Two upright circuit boards end at the rear of a control unit, each with a connector soldered on. This panel closes the case round both connectors and holds them. It must come off the finished pump-connector board. Positions are (x, z) in mm, from the left seen from behind and up from the shelf.
- Remote connector at 157,49.5: nose 7.9 wide and 54.8 high, M3 jack posts 63.5 apart.
- Pump connector at 182.5,69.5: its body is outside the case, behind the panel, with M3 screws 87 apart vertically. Its steel guard, 22 wide, 93 high and 1 thick, lies between body and panel. Its tails pass through the panel's plane from x 172.2 to 189.5, 78 high.
- Neighbours: another panel ends at x 149; a network box fills x 93–162 above z 93; the case ends at x 195.
- Cover: underside z 119, M3 at x 173, 6 forward.
- Chassis earth: M4 at 178,16.
- Wiped with alcohol, must not shed. 1,500 a year.

The tails settle the shape. A closed window would trap the panel between the connector's body and its board. The window is therefore open to the right-hand edge: 79 mm high, from x 171.7 outward. The connector's guard covers it up to x 193.5. The case's 1 mm wall ends at the panel's inner face, so a slit 1.1 mm wide stays open between guard and wall, 0.5 mm sideways and 1 mm deep. The panel can't slide in place, as the remote connector's nose stands 4.8 mm out through its own window. With the boards out of the case and the screws and jack posts undone, panel and pump board are drawn back together by 7 mm, off that nose, and out to the right. The panel then slides off the board to the left.

The sheet runs from x 149.5 to 195. It steps in to x 162.5 above z 92.5, clear of the network box. A flange at the top reaches forward under the cover and takes its screw in a drawn collar.

The remote connector's nose passes a window of 10.5 × 57 mm, with 3.2 mm holes for the jack posts. The pump connector screws into two M3 collars, since 1 mm of sheet alone holds only two pitches.

Material is bare stainless 304, which wipes clean and bonds through the M4 screw. It is turret punched, bent once and tumbled to take off the burrs.

CAD program (CadQuery, mm):

```python
"""Signal panel."""

import cadquery as cq

T = 1                                       # sheet; every bend's inside radius is one thickness
MID, BEND = T / 2, 2 * T
WIDTH = 195
BOTTOM, TOP = 10, 120
DECK = TOP - T
FLANGE, EDGE = 11, 6                        # flange width, screw line
COLLAR_H = {3: 1.1, 4: 1.2}
SIGNAL_TOP_SCREW = (173, EDGE)
SEAM, REAR_END, STEP_Z = 0.5, 149, 92.5
SIGNAL_EARTH = (178, 16)
REMOTE, REMOTE_POSTS, REMOTE_WINDOW = (157, 49.5), 63.5, (10.5, 57)  # IEC 60807-3 D-sub, 37 sockets
PUMP = (182.5, 69.5)
PUMP_HOLES = 87
PUMP_TAILS = (78, 18)                       # length and depth of the block of angled tails
NET_X = (93, 162)
FRAME_X = 143


def grid(centre, dx, dy):
    """Screw places: the corners of a rectangle, or the ends of a line if one side is 0."""
    return sorted({(centre[0] + i * dx / 2, centre[1] + j * dy / 2) for i in (-1, 1) for j in (-1, 1)})


PUMP_SCREWS = grid(PUMP, 0, PUMP_HOLES)
JACK_POSTS = grid(REMOTE, 0, REMOTE_POSTS)
PCB = 1.6
STANDOFF = 6
STACK = 20
BEARING_TOP = FRAME_X + STANDOFF + PCB + STACK + PCB


def about(middle, size):
    return middle - size / 2, middle + size / 2


def block(xs, ys, zs):
    return cq.Workplane("XY", origin=(xs[0], ys[0], zs[0])).box(
        xs[1] - xs[0], ys[1] - ys[0], zs[1] - zs[0], centered=False
    )


def holes(points, d):
    return cq.Workplane("XZ").pushPoints(points).circle(d / 2).extrude(-T)


def collars(body, plane, origin, points, thread=3):
    """Drawn and tapped collars."""
    height = COLLAR_H[thread]
    bosses = cq.Workplane(plane, origin=origin).pushPoints(points).circle((thread + T) / 2).extrude(-height)
    bores = cq.Workplane(plane, origin=origin).pushPoints(points).circle(thread / 2).extrude(height, both=True)
    return body.union(bosses).cut(bores)


def panel_blank(xs, tall_xs, screw):
    """A rear sheet, stepped round the network module, with a flange under the cover."""
    bent = (
        cq.Workplane("YZ", origin=(tall_xs[0], 0, 0))
        .moveTo(0, STEP_Z)
        .lineTo(0, DECK - BEND)
        .tangentArcPoint((BEND, BEND))
        .lineTo(FLANGE, DECK)
        .lineTo(FLANGE, DECK - T)
        .lineTo(BEND, DECK - T)
        .tangentArcPoint((-T, -T))
        .lineTo(T, STEP_Z)
        .close()
        .extrude(tall_xs[1] - tall_xs[0])
    )
    blank = (
        block(xs, (0, T), (BOTTOM, STEP_Z))
        .union(bent)
        .cut(block(about(screw[0], 10), (0, BEND), (DECK - BEND - MID, DECK)))
    )
    return collars(blank, "XY", (0, 0, DECK - T), [screw])


panel = panel_blank((REAR_END + SEAM, WIDTH), (NET_X[1] + SEAM, WIDTH), SIGNAL_TOP_SCREW)
panel = panel.cut(cq.Workplane("XZ").pushPoints([REMOTE]).rect(*REMOTE_WINDOW).extrude(-T))
# open to the side, so that the panel comes off the finished pump-connector board
panel = panel.cut(block((BEARING_TOP - SEAM, WIDTH), (0, T), about(PUMP[1], PUMP_TAILS[0] + 1)))
panel = panel.cut(holes(JACK_POSTS, 3.2))
panel = panel.cut(holes([SIGNAL_EARTH], 4.5))
panel = collars(panel, "XZ", (0, T, 0), PUMP_SCREWS)

result = panel
```
